Owners lift this dust bin out of the robot's top and want to see how full it is. It holds at least 250 ml ahead of its filter.

z is height above the floor, y runs backward from the body's centre. The well is 163.6 mm wide, from y -3.6 to 75.1, with a bay at each end for the lid's hook, 2.6 deep and 20.6 long round y 28. Below are a roof at z 52 as far as y 29.5, the robot's floor at 21.5, and a duct at 44 from y 57.8. Air enters through the roof, 56 x 15 round y 10, and leaves into the duct, 100 wide, y 65 to 71.6; foam seals squeeze to 1 and 2 mm. The station empties the bin through an opening in the floor, 38 wide, y 39.7 to 55, which lets the port's flap swing down. Silicone flaps close inlet and emptying port; the latter, 1.5 thick, must stay shut without suction.

The filter, 156.5 x 23.2 x 11.5, has its dirty face at y 54. The lid, at z 76, has a hook 14 wide at each end, at y 28, gripping at z 63. A magnet, 8 x 3, is glued into the bin's underside, 58 right of the middle at y 4.5. Suction: 7 kPa. Yearly 30,000.

Clear ABS, moulded in a polished tool, shows the dust and takes a fall. The shape follows what lies below: undersides at z 53 over the roof, 23.5 in the trough and 46 over the duct, which leave the seals their 1 and 2 mm.

Ahead of the filter the shallow part holds about 109 ml and the trough 183, together some 290 ml. Without the trough the bin would miss 250.

Walls are 1.8 mm. At 7 kPa the tallest step, about 30 mm, sees 0.75 x 0.007 x (30 / 1.8)² = 1.5 MPa as a simple strip, so it needs no ribs.

The emptying flap hangs on two studs under the trough. Its seat is level at the studs, then curves down by up to 0.76 mm, which bends the flap by 0.7 at its tip and keeps it pressed shut. Guides on the end walls hold the filter upright, and a ledge at each end gives the lid's hook its grip. The tub tapers downward, so it leaves the mould and drops into the well easily.

The model, in build123d:

```python
"""Bin."""

import functools
from build123d import *

WALL = 3.5  # thickness of the robot's floor
THIN = 1.8  # small housings
DRAFT = 0.6  # degrees, on the tub's outer walls, guides and ledges; the low seat rim, studs, ports and magnet's pocket are straight
FLOOR_Z = 18  # underside of the robot's floor
FLOOR_TOP = FLOOR_Z + WALL
BIN_X, BIN_Y, BIN_DEEP_Y, BIN_TOP = 81.2, (-3, 74.5), (29.5, 57.3), 76
BIN_FLOORS = (53, 23.5, 46)  # undersides: over the roller, deep part, under the filter
INLET, DRAIN, OUTLET = (55, 6.5, 18.5), (30, 40.2, 51.5), (100, 66, 72.2)  # width, y from, y to
FILTER_Y = 54
FILTER_T = 11.5
FILTER_TOP = 73
BIN_HOOK_Y = 28
BIN_HOOK_W = 14
BIN_LEDGE_Z = 63
BIN_MAGNET_AT = (-58, 4.5)
SIDES = (1, -1)  # left, right


def outline(*corners):
    """A sketch through corners (x, y) or (x, y, radius)."""
    if sum(a[0] * b[1] - a[1] * b[0] for a, b in zip(corners, corners[1:] + corners[:1])) < 0:
        corners = corners[::-1]
    face = Face(Wire.make_polygon([c[:2] for c in corners]))
    for x, y, *radius in corners:
        if radius and radius[0]:
            face = face.fillet_2d(radius[0], [face.vertices().sort_by_distance((x, y, 0))[0]])
    return face


def rect(x0, x1, y0, y1, r=0):
    return outline((x0, y0, r), (x1, y0, r), (x1, y1, r), (x0, y1, r))


def centred(w, h, r=0, x=0, y=0):
    return rect(x - w / 2, x + w / 2, y - h / 2, y + h / 2, r)


def grown(face, by):
    return Face(face.outer_wire().offset_2d(by))


def pad(sketch, z0, z1):
    """A straight extrusion."""
    return Solid.extrude(Pos(0, 0, z0) * sketch, (0, 0, z1 - z0))


def drafted(sketch, z0, z1, draft=DRAFT):
    """An extrusion that has the sketch's size at z0 and narrows toward z1."""
    solid = pad(sketch, z0, z1)
    walls = [f for f in solid.faces() if abs(f.normal_at().Z) < 0.5]
    return solid.draft(walls, Plane((0, 0, z0), z_dir=(0, 0, 1 if z1 > z0 else -1)), draft)


def along_x(sketch, x0, x1):
    """An extrusion of a sketch in (y, z)."""
    return Plane.YZ * pad(sketch, x0, x1)


def pins(points, d, z0, z1):
    return [Solid.make_cylinder(d / 2, abs(z1 - z0), Plane((x, y, min(z0, z1)))) for x, y in points]


def both(*solids):
    return [s for solid in solids for s in (solid, solid.mirror(Plane.YZ))]


def cut(*solids):
    add(list(solids), mode=Mode.SUBTRACT)


STUD_D = 3.2
EMPTYING_FLAP_Z, EMPTYING_FLAP_T, FLAP_SEAT_FALL = BIN_FLOORS[1] - 1, 1.5, 1  # underside of the flap at its studs, its thickness, and the fall of the seat's curve at y 57.3
FLAP_SEAT_Z = EMPTYING_FLAP_Z + EMPTYING_FLAP_T


def port(size, grow=0):
    w, y0, y1 = size
    return rect(-w / 2 - grow, w / 2 + grow, y0 - grow, y1 + grow, 2 + grow)


def flap_studs(size):
    return [(s * (size[0] / 2 - 6), size[1] - 3) for s in SIDES]


def bin_plan(inset=0):
    return rect(-BIN_X + inset, BIN_X - inset, BIN_Y[0] + inset, BIN_Y[1] - inset, 4.6 - inset)


def bin_body(wall):
    """A stepped tub: shallow over the roller, deep behind it, shallow under the filter."""
    front, deep, rear = (z + wall for z in BIN_FLOORS)
    y0, y1 = BIN_DEEP_Y[0] + wall, BIN_DEEP_Y[1] - wall
    side = outline((-10, 80), (-10, front), (y0, front, 0.6 + wall), (y0 + 0.4, deep, 3 - wall), (y1 - 0.4, deep, 3 - wall), (y1, rear, 0.6 + wall),
                   (80, rear), (80, 80))
    return drafted(bin_plan(wall), BIN_TOP, deep - 1) & along_x(side, -90, 90)


def under_flap_seat():
    """The emptying flap's seat, in (y, z): level at the studs, then curved down, so that it bends the flap and the flap stays shut."""
    y0, y1 = BIN_DEEP_Y
    points = [(y1, FLAP_SEAT_Z - FLAP_SEAT_FALL), (y1, FLOOR_Z), (y0, FLOOR_Z), (y0, FLAP_SEAT_Z), (DRAIN[1], FLAP_SEAT_Z)]
    return Face(Wire([Edge.make_tangent_arc(points[-1], (1, 0), points[0]), *(Edge.make_line(a, b) for a, b in zip(points, points[1:]))]))


@functools.cache
def make_bin():
    front, deep, rear = BIN_FLOORS
    with BuildPart() as tub:
        add(bin_body(0))
        cut(bin_body(THIN))
        # Guides of the filter, ledges for the lid's hooks, the seat round the emptying flap, the flaps' studs and the magnet's pocket
        guides = ((FILTER_Y - 2.2, FILTER_Y, deep + 1, FILTER_TOP - 0.5), (FILTER_Y - 1, BIN_DEEP_Y[1] - 1.3, deep + 1.5, rear + 1),
                  (FILTER_Y + FILTER_T, FILTER_Y + FILTER_T + 1.6, rear + 1, FILTER_TOP - 0.5))
        add(both(*[drafted(rect(BIN_X - 4.6, BIN_X - 1, y0, y1), z0, z1) for y0, y1, z0, z1 in guides],
                 drafted(centred(2, BIN_HOOK_W, 0, BIN_X, BIN_HOOK_Y), BIN_TOP, BIN_LEDGE_Z)))
        seat = rect(-DRAIN[0] / 2 - 6, DRAIN[0] / 2 + 6, BIN_DEEP_Y[0] + 1.2, BIN_DEEP_Y[1] - 0.8, 2)
        add(pad(seat, FLOOR_TOP, deep + THIN))
        cut(pad(grown(seat, -1.4), FLOOR_TOP, deep + THIN) & along_x(under_flap_seat(), -BIN_X, BIN_X))
        add(pins(flap_studs(INLET), STUD_D, front + THIN, front + THIN + 2.5) + pins(flap_studs(DRAIN), STUD_D, deep - 1.9, FLAP_SEAT_Z)
            + pins([BIN_MAGNET_AT], 10.6, front, front + 4.4))
        cut(*[pad(port(size), z, z + THIN) for size, z in zip((INLET, DRAIN, OUTLET), BIN_FLOORS)], *pins([BIN_MAGNET_AT], 8.1, front, front + 3))
    return tub.part


result = make_bin()
```
